The face of a 35 cm toy robot is the front half of a helmet that should glow when blue lamps behind it light up. Taking the neck's axis at the helmet's lower edge as datum, with the seam to the rear half through that axis, the crown comes 87.5 mm up; a neck post holds the head by a 16 mm square between two 23 mm flanges that leave a 2.7 mm gap, and its lamp board, 32 mm wide, stands 9 mm ahead of the seam from 45 to 64 mm up. A transparent blue visor, 43 mm wide and 15 mm high, belongs at 47.5 to 62.5 mm, with a flange 34 × 27.5 mm behind the face, and each ear cap has two 2.9 mm pegs on the seam, each with a 4 mm bead that begins 2.35 mm behind the cap's back, 6 mm above and below a point 41.5 mm up and 27.8 mm out. A child may pull the head with 90 N or push it with 20 N; 100,000 a year.

A glowing face asks for a wall that passes light, so I mould it in translucent white ABS, 2.2 mm thick, and leave it unpainted.

The seam does most of the joining. Half of a 16.3 mm square in the floor closes round the neck post, and the floor lies in the gap between the post's flanges with 0.5 mm to spare, so a pull on the head bears on a flange and not on screws. Half holes of 3 mm in the flat temples close on the ear caps' pegs in the same way, and the pegs' beads catch behind the wall. Two 5 mm posts on the middle line take screws from the rear half, which keeps the face clean.

The visor goes in from behind onto two 2.9 mm pegs set diagonally, which place it, and is glued there. Its window runs right round the front and ends in a step 15.6 mm ahead of the seam, because the curved wall would otherwise run out to a feather edge. A face panel stands 0.8 mm proud below the window; the inside doesn't follow it, so the wall is 3 mm there.

The cut that makes the window's steps keeps to its two ends, from 21 mm out on each side. In the middle the visor's upper edge lies 1.4 mm lower than its corners, so a cut right across would leave a slot of 1.1 mm above the visor instead of 0.1 mm.

CAD program (build123d, mm):

```python
"""Helmet front. It lies on the seam: X to the robot's left, Y up from the robot's floor, Z ahead. The brief's datum is at Y = 262.5."""

import math
from bisect import bisect
from functools import cache
from itertools import accumulate
from build123d import *

def both(points):
    """Corners on the +x side, followed by their mirror images."""
    return [*points, *((-p[0], *p[1:]) for p in reversed(points) if p[0])]


def rect(x0, x1, y0, y1, radius=0):
    return [(x0, y0, radius), (x1, y0, radius), (x1, y1, radius), (x0, y1, radius)]


WALL = 2.2
DRAFT, FINE_DRAFT, LEAN = 1, 0.6, 2  # degrees on ends, on bosses and ribs, and on the flanks of shells that set no lean of their own (here the helmet has 3, the temples 1)
NOTCH_DRAFT = 3  # of the flanks of deep notches and of what lies in them: the steel shuts along these too
COVE = 0.5  # radius of the inside corner between two walls, as a share of the wall
TALL = 50  # higher than any shell
PLAY = 0.2
PEG_HOLE_D = 3
PEG_D = 2.9
PEG_L = 4.5
PILOT_D, CLEAR_D, POST_D, WELL_D, TUBE_D = 1.9, 2.6, 5, 5.2, 7.8
WELL_FLOOR, SPIGOT, PILOT_L = 2, 1, 14
HELMET_BOTTOM = 262.5
HELMET_ROWS = [(HELMET_BOTTOM, 20.8, 19.5, 19), (268, 22.8, 25.5, 22), (280, 25.4, 29, 27), (292, 26.4, 30, 30), (306, 26.5, 29.5, 32), (320, 26, 27.5, 31.5), (332, 24.8, 24.5, 28), (340, 22.6, 20.5, 23), (345.5, 17.5, 15, 16.5), (349, 10, 8.5, 9.5), (350, 5.5, 5, 5)]
HELMET_FORMS = {"front": [(-1, 0), (-1, 0.3, 0.4), (-0.79, 0.8, 0.1), (0, 1.2, 0.9), (0.79, 0.8, 0.1), (1, 0.3, 0.4), (1, 0)],
                "back": [(-1, 0), (-1, 0.25), (-0.95, 1, (1, 0.5)), (0.95, 1, (0.5, 1)), (1, 0.25), (1, 0)]}
FACE_PLATE, FACE_PLATE_RISE = both([(19.5, 288), (23.6, 285.5), (24, 313), (20, 309.2)]), 0.8
VISOR = both([(19.2, 310, 1), (21.6, 312.6, 1), (21.3, 325), (19.8, 323.6)])
VISOR_PEGS = [(9, 306.3), (-9, 327)]
VISOR_FOOT = 15.6
TEMPLE_FORM = [(-1, 0), (-1, 0.84, 0.1), (-0.8, 1), (0.8, 1), (1, 0.84, 0.1), (1, 0)]
TEMPLE_X = 27.8
TEMPLE_ROWS = [(281, -26.2, 26.2, 8), (288, -TEMPLE_X, TEMPLE_X, 14.5), (320, -TEMPLE_X, TEMPLE_X, 14.5), (326.5, -27.3, 27.3, 10)]
EAR_Z = 304
EAR_PEG = 6
HELMET_SCREWS = [(0, 337, 9), (0, 279, 16)]
NECK_KEY = 16


def tan(degrees):
    return math.tan(math.radians(degrees))


def outline(points, grow=0):
    """A face through corners (x, y) or (x, y, radius), with all sides moved outward by grow."""
    if sum(a[0] * b[1] - b[0] * a[1] for a, b in zip(points, [*points[1:], points[0]])) < 0:
        points = points[::-1]
    corners, edges = [], []
    for before, here, after in zip([points[-1], *points], points, [*points[1:], points[0]]):
        a, b = (Vector(here[:2]) - Vector(before[:2])).normalized(), (Vector(after[:2]) - Vector(here[:2])).normalized()
        turn = math.atan2(a.cross(b).Z, a.dot(b))
        out = Vector(a.Y + b.Y, -a.X - b.X).normalized()
        tip = Vector(here[:2]) + out * (grow / math.cos(turn / 2))
        radius = max(here[2] + grow * math.copysign(1, turn), 0.6) if here[2:] and here[2] else 0
        reach = radius * abs(math.tan(turn / 2))
        corners.append((tip - a * reach, tip - out * math.copysign(radius / math.cos(turn / 2) - radius, turn), tip + b * reach, radius))
    for (start, middle, end, radius), following in zip(corners, [*corners[1:], corners[0]]):
        if radius:
            edges.append(Edge.make_three_point_arc(start, middle, end))
        edges.append(Edge.make_line(end, following[0]))
    return Face(Wire(edges))


def block(points, z0, z1, draft=FINE_DRAFT, grow=0):
    """An outline, true to size at z0, raised to z1. It narrows on the way, or widens if draft is negative."""
    high = abs(z1 - z0)
    face = outline(points, grow + max(-high * tan(draft), 0))
    solid = Solid.extrude_taper(face, (0, 0, high), abs(draft)) if draft else Solid.extrude(face, (0, 0, high))
    base = z1 if draft < 0 else z0
    return (solid.mirror(Plane.XY) if base > min(z0, z1) else solid).translate((0, 0, base))


def coved(room, edges, wall=WALL):
    """A room with these edges rounded, so that the walls round it meet without a notch."""
    return room.fillet(COVE * wall, edges)


def pin(at, d, z0, z1, draft=0):
    """A round pin of diameter d at z0, up or down to z1; draft as for a block."""
    plane = Plane((at[0], at[1], z0), x_dir=(1, 0, 0), z_dir=(0, 0, math.copysign(1, z1 - z0)))
    high = abs(z1 - z0)
    return Solid.make_cone(d / 2, d / 2 - high * tan(draft), high, plane) if draft else Solid.make_cylinder(d / 2, high, plane)


def rod(d, start, end):
    """A cylinder between two points; one that lies in the parting has its seam underneath."""
    way = Vector(end) - Vector(start)
    return Solid.make_cylinder(d / 2, way.length, Plane(start, x_dir=(0, 0, -1), z_dir=way))


def section(form, row, tilt, lean, skirt):
    """One cross-section of a half shell. form: corners (across -1 to 1, height 0 to 1, share of its sides that is rounded)."""
    y, x0, x1, high, rake = row[:5]
    spots = []
    for across, up, *_ in form:
        x = (x0 + x1) / 2 + across * ((x1 - x0) / 2 - up * high * tan(lean))
        spots.append(Vector(x, y + rake * x + tilt * up * high, up * high))
    below = [a + (a - b) * (skirt / b.Z) for a, b in ((spots[0], spots[1]), (spots[-1], spots[-2]))]
    edges, last = [], below[0]
    for before, here, after, corner in zip(spots, spots[1:], spots[2:], form[1:]):
        share = corner[2] if corner[2:] else 0
        back, on = share if isinstance(share, tuple) else (share, share)
        start, end = here + (before - here) * back, here + (after - here) * on
        if (start - last).length > 1e-6:
            edges.append(Edge.make_line(last, start))
        if share:
            edges.append(Edge.make_bezier(start, here, end))
        last = end
    return Wire([*edges, Edge.make_line(last, below[1]), Edge.make_line(below[1], below[0])])


def along(rows):
    """Distance travelled from the first row to each."""
    return [0, *accumulate(math.hypot(b[0] - a[0], max(abs(q - p) for p, q in zip(a[1:4], b[1:4]))) for a, b in zip(rows, rows[1:]))]


def faired(rows, count):
    """Rows at even steps, on curves that pass through the given ones without overshooting them."""
    run = along(rows)
    rates = [[(q - p) / (t - s) for p, q in zip(a, b)] for a, b, s, t in zip(rows, rows[1:], run, run[1:])]
    slopes = [rates[0], *([2 * p * q / (p + q) if p * q > 0 else 0 for p, q in zip(a, b)] for a, b in zip(rates, rates[1:])), rates[-1]]
    out = []
    for i in range(count):
        s = run[-1] * i / (count - 1)
        k = min(bisect(run, s), len(rows) - 1) - 1
        h = run[k + 1] - run[k]
        t = (s - run[k]) / h
        out.append([(1 + 2 * t) * (1 - t) ** 2 * a + t * (1 - t) ** 2 * h * p + t * t * (3 - 2 * t) * b + t * t * (t - 1) * h * q
                    for a, b, p, q in zip(rows[k], rows[k + 1], slopes[k], slopes[k + 1])])
    return out


def sunk(rows, inset, ruled):
    """The rows of the surface that lies inset under the given one, both ends included."""
    out = []
    for k, row in enumerate(rows):
        a, b = rows[max(k - 1, 0)], rows[min(k + 1, len(rows) - 1)]
        slopes = [way * (b[i] - a[i]) / (b[0] - a[0]) for i, way in ((1, -1), (2, 1), (3, 1))]
        mean = 0 if ruled else sum(slopes) / 3
        shift = inset * mean / math.hypot(1, mean)
        moves = [s * shift - inset * math.hypot(1, s) for s in slopes]
        out.append([row[0] + shift, row[1] - moves[0], row[2] + moves[1], row[3] + moves[2], *row[4:]])

    def at(y):
        k = min(max(bisect([r[0] for r in out], y), 1), len(out) - 1)
        t = min(max((y - out[k - 1][0]) / (out[k][0] - out[k - 1][0]), 0), 1)
        return [y, *(p + t * (q - p) for p, q in zip(out[k - 1][1:], out[k][1:]))]

    low, high = rows[0][0] + inset, rows[-1][0] - inset
    return [at(low), *(r for r in (out[1:-1] if ruled else out) if low + 0.4 < r[0] < high - 0.4), at(high)]


def shell(form, rows, inset=0, ruled=False, lean=LEAN, count=14):
    """Half a body, lofted along Y through rows (y, x0, x1, height, rake of the section, sizes for the form). It reaches a little below the parting."""
    rows = [[*row, 0] if len(row) < 5 else list(row) for row in rows]
    if inset:
        rows = sunk(rows if ruled else faired(rows, 2 * count), inset, ruled)
    if not ruled:
        rows = faired(rows, count)
    tilts = [tan(DRAFT) * (1 - 2 * k / (len(rows) - 1)) for k in range(len(rows))]
    return Solid.make_loft([section(form(*row[5:]) if callable(form) else form, row, tilt, lean, 1.5 + inset / 4) for row, tilt in zip(rows, tilts)], ruled)


def coved_end(room, way):
    """A shell's room, rounded against the flat wall at its top (way 1) or bottom (-1)."""
    end = room.faces().filter_by(lambda face: face.normal_at().Y * way > 0.9).sort_by(Axis.Y)[-1 if way > 0 else 0]
    return coved(room, end.edges().sort_by(Axis.Z)[1:])


def level(body, at):
    """Height of a body's upper face over a point of the parting."""
    return max(point.Z for point, _ in body.find_intersection_points(Axis((at[0], at[1], 0), (0, 0, 1))))


def hollowed(skin, room, fittings=()):
    """What lies above the parting of a skin, less its room, in which the fittings are left standing."""
    with BuildPart() as hollow:
        add(room)
        for fitting in fittings:
            add(fitting, mode=Mode.SUBTRACT)
    with BuildPart() as half:
        add(skin)
        split(bisect_by=Plane.XY)
        add(hollow.part, mode=Mode.SUBTRACT)
    return half.part


def posts(screws, z1=TALL):
    return [pin(screw, POST_D, screw[2], z1, -FINE_DRAFT) for screw in screws]


def pilots(screws, room):
    """Pilot holes, cored down to the wall."""
    return [pin(s, PILOT_D, s[2], min(round(level(room, s), 1) - 0.2, s[2] + PILOT_L), FINE_DRAFT) for s in screws]


def tubes(screws, z1=TALL):
    """Sleeves that reach across the parting to the posts of the other half."""
    return [pin(screw, TUBE_D, -screw[2] - SPIGOT, z1, -FINE_DRAFT) for screw in screws]


def wells(screws):
    """In each sleeve: a socket for the post, a floor with the screw's hole, and the well for head and driver."""
    return [cut for s in screws for cut in (pin(s, WELL_D, WELL_FLOOR - s[2], TALL, -FINE_DRAFT), pin(s, CLEAR_D, -s[2] - 0.5, WELL_FLOOR - s[2] + 0.5), pin(s, POST_D + PLAY, -s[2], -s[2] - 2 * SPIGOT, -10))]


def screwed_half(skin, room, screws, heads, fittings=(), ports=()):
    """A half shell with its screw bosses: the wells if it takes the heads, else the posts."""
    with BuildPart() as half:
        add(hollowed(skin, room, [tubes(screws) if heads else posts(screws), *fittings]))
        for boss in tubes([s for s in screws if s[2] > -SPIGOT], 0) if heads else posts([s for s in screws if s[2] < 0], 0):
            add(boss)
        add(wells(screws) if heads else pilots(screws, room), mode=Mode.SUBTRACT)
        for port in ports:
            add(port, mode=Mode.SUBTRACT)
    return half.part


def panel(body, points, z0=4, draft=3, grow=0):
    """The part of a body within an outline."""
    with BuildPart() as part:
        add(body)
        add(block(points, z0, TALL, draft, grow), mode=Mode.INTERSECT)
    return part.part


def trunk_rows(rows, half):
    return [(y, -wide, wide, front if half == "front" else back) for y, wide, front, back in rows]


@cache
def helmet_skin(half, inset=0):
    return shell(HELMET_FORMS[half], trunk_rows(HELMET_ROWS, half), inset, lean=3, count=20)


def visor_window():
    """Open across the face, and stepped at both ends, where the wall would run out to a feather edge."""
    (_, bottom, _), (_, top) = VISOR[1:3]
    steps = [block(rect(side * 21, side * 26, bottom + 1, top - 0.6), VISOR_FOOT, 36, -DRAFT) for side in (1, -1)]  # they start within the window's raised corners
    return [block(VISOR, 8, 36, DRAFT, 0.35), *steps]


def helmet_ports(half):
    key = NECK_KEY / 2 + 0.15
    ports = [block(rect(-key, key, HELMET_BOTTOM - 2, HELMET_BOTTOM + WALL + 1), 0, key, NOTCH_DRAFT)]
    ports += [rod(PEG_HOLE_D, (side * (TEMPLE_X - PEG_L), EAR_Z + way * EAR_PEG, 0), (side * (TEMPLE_X + 2), EAR_Z + way * EAR_PEG, 0)) for side in (1, -1) for way in (1, -1)]
    return ports + visor_window() * (half == "front")


half = "front"

front = half == "front"
with BuildPart() as skin:
    add(helmet_skin(half))
    if front:
        add(panel(helmet_skin(half, -FACE_PLATE_RISE), FACE_PLATE, 12, 1.5))
    add(shell(TEMPLE_FORM, TEMPLE_ROWS, ruled=True, lean=DRAFT))
with BuildPart() as room:
    add(coved_end(helmet_skin(half, WALL), -1))
    add(shell(TEMPLE_FORM, TEMPLE_ROWS, WALL, ruled=True, lean=DRAFT))
visor_pegs = [pin(at, PEG_D, round(level(helmet_skin(half, WALL), at)) - 3.5, TALL) for at in VISOR_PEGS if front]
with BuildPart() as helmet:
    add(screwed_half(skin.part, room.part, HELMET_SCREWS, not front, visor_pegs))
    add(helmet_ports(half), mode=Mode.SUBTRACT)

result = helmet.part
```
